A 5.2 kg battery stands on a soft foam mat on the steel floor plate of a service robot, and two straps over its top have to keep it there, even if the robot is knocked over and the pack's 51 N comes on them with three times that in shock. The pack is 175 mm wide and 125 mm tall; the mat is 5 mm thick and should end up squeezed to 3.5 mm; and the plate offers each strap two M5 threads, 100.5 mm to either side of the pack's middle. Stops on the plate keep the pack from sliding out from under the straps to the front or back. A band 40 mm wide is free over the pack, a technician takes the straps off to change it, and 600 are made a year.

This is a hoop of steel strip, 20 x 1.5 mm, with four bends and two feet. Strip suits it because nothing needs cutting out except two holes.

The height does the clamping. The inside is 128.5 mm tall, while pack and loose mat measure 130, so drawing the feet down to the plate squeezes the mat by 1.5 mm. The grip is then set by the shape and doesn't depend on how hard someone tightens the screws. Between the legs there is 176 mm, half a millimetre free on each side of the pack.

The feet are 22 mm long, with a 5.5 mm hole in the middle of each. The squeezed mat pushes on the straps too: a soft foam pressed in by 30% gives about 5 kPa, or 135 N over the mat's 169 x 160 mm. With the 153 N of shock that makes 288 N on four legs, so 72 N lifts each foot 11.75 mm from its screw. That is 846 N mm at the hole, where a section of 5.4 mm³ is left, or 156 MPa, still below the yield of 235. A firmer mat would use up the rest: at 10 kPa the feet are close to yielding, so the foam has to stay softer than that at this squeeze.

The model, in build123d:

```python
"""Battery strap."""

import math
from build123d import *

MAT_SQUEEZED = 3.5
BATTERY_PLAY = 0.5
BATTERY = (175, 166, 125)
STRAP_Y = (100, 160)
STRAP = (20, 1.5, 22)
SIDES = (1, -1)


def folded(points, t):
    """The section of a sheet of thickness t bent along these points of its middle, with an inside radius of t."""
    points = [Vector(p) for p in points]
    ways = [(b - a).normalized() for a, b in zip(points, points[1:])]
    across = [way.rotate(Axis.Z, 90) * t / 2 for way in ways]
    mitres = [across[0], *((a + b) / (1 + a.dot(b) / a.dot(a)) for a, b in zip(across, across[1:])), across[-1]]
    with BuildSketch() as section:
        with BuildLine():
            Polyline(*(p + m for p, m in zip(points, mitres)), *(p - m for p, m in zip(points[::-1], mitres[::-1])), close=True)
        make_face()
        for p, m, a, b in zip(points[1:], mitres[1:], ways, ways[1:]):
            left = math.copysign(1, a.cross(b).Z)
            fillet(section.vertices().sort_by_distance(p + m * left)[0], t)
            fillet(section.vertices().sort_by_distance(p - m * left)[0], 2 * t)
    return section.sketch


STRAP_HALF, STRAP_HIGH = BATTERY[0] / 2 + BATTERY_PLAY + STRAP[1], MAT_SQUEEZED + BATTERY[2]
STRAP_SCREWS = [(side * (STRAP_HALF + STRAP[2] / 2), y) for y in STRAP_Y for side in SIDES]

width, t, foot = STRAP
half, top = STRAP_HALF - t / 2, STRAP_HIGH + t / 2
with BuildPart() as strap:
    extrude(Plane.XZ * folded([(-STRAP_HALF - foot, t / 2), (-half, t / 2), (-half, top), (half, top), (half, t / 2), (STRAP_HALF + foot, t / 2)], t), width / 2, both=True)
    with Locations(*[(x, 0, t) for x, _ in STRAP_SCREWS[:2]]):
        Hole(5.5 / 2, t)

result = strap.part
```
